A rigid half-shell holds a powered leg frame to the wearer's lower leg, over trousers. We need the padding between shell and leg.

- Inside the shell: a flat back 40 mm wide, two quarter bends of 43 mm radius, then straight sides of 5.5 mm to the edge. The shell is 46 mm high.
- Four M4 button screws hold the shell, 24 mm apart across and 20 mm apart in height about the middle of its back. Their heads are 7.6 mm across and stand 0.2 mm proud of the shell's inner face. They must stay reachable with a key and must not touch the leg.
- The knee drive's 26 N m peak is taken between this cuff and the ankle, 210 mm away at the shortest setting: about 125 N, forward or back.

Yearly need: 24.

The 125 N presses on one side of the pad, whose inner face is about 43.5 × 46 mm seen from the front, so the leg feels some 62 kPa at peak. Foam 5 mm thick spreads that only if it is firm: closed-cell polyethylene foam of about 45 kg/m³ keeps well over half its thickness, while soft upholstery foam would go flat. It also leaves the screw heads 4.8 mm below its surface before it is squeezed. Comfort over an hour is still to be tested.

The pad is one strip, cut flat by laser and bent into the shell, where it is bonded. Measured along the middle of the foam, the bends have a radius of 40.5 mm and the strip is 178 mm long. Its width is the shell's full 46 mm, so no hard edge is left bare.

Four 9.5 mm holes clear the heads by about 1 mm all round, so a key gets in without lifting the foam.

The model, in CadQuery:

```python
"""Shank liner, bent as it lies in the shell.

The origin is the middle of one end of the strip, and z points up. The middle of the shell's back is at (48.5, 60.5, 0).
"""

import cadquery as cq

WEBBING_THICK = 2
FOAM = 5
HALF, FLAT, SIDE, ROOT, COLUMNS = 69, 20, 23, 10, (-12, 12)
CUFF_HEIGHT, CUFF_ROWS = 46, (-10, 10)
CUFF_TIP = 4  # the shell tapers to this from its root
HOLE = 9.5

radius = HALF - FLAT
cuff_depth = 2 * radius + SIDE
cuff_wrap = cuff_depth / 2  # How far from its back the shell reaches round the limb.

end = cuff_wrap - radius - ROOT + CUFF_TIP  # straight length at each end of the strip
bend = radius - WEBBING_THICK - CUFF_TIP - FOAM / 2  # radius of the strip's middle
outer, inner = bend + FOAM / 2, bend - FOAM / 2

liner = (
    cq.Workplane("XY", origin=(0, 0, -CUFF_HEIGHT / 2))
    .moveTo(0, -FOAM / 2)
    .hLine(end)
    .tangentArcPoint((outer, outer))
    .vLine(2 * FLAT)
    .tangentArcPoint((-outer, outer))
    .hLine(-end)
    .vLine(-FOAM)
    .hLine(end)
    .tangentArcPoint((inner, -inner))
    .vLine(-2 * FLAT)
    .tangentArcPoint((-inner, -inner))
    .hLine(-end)
    .close()
    .extrude(CUFF_HEIGHT)
)

holes = (
    cq.Workplane("YZ", origin=(end + bend, bend + FLAT, 0))
    .pushPoints([(y, z) for y in COLUMNS for z in CUFF_ROWS])
    .circle(HOLE / 2)
    .extrude(FOAM, both=True)
)

result = liner.cut(holes)
```
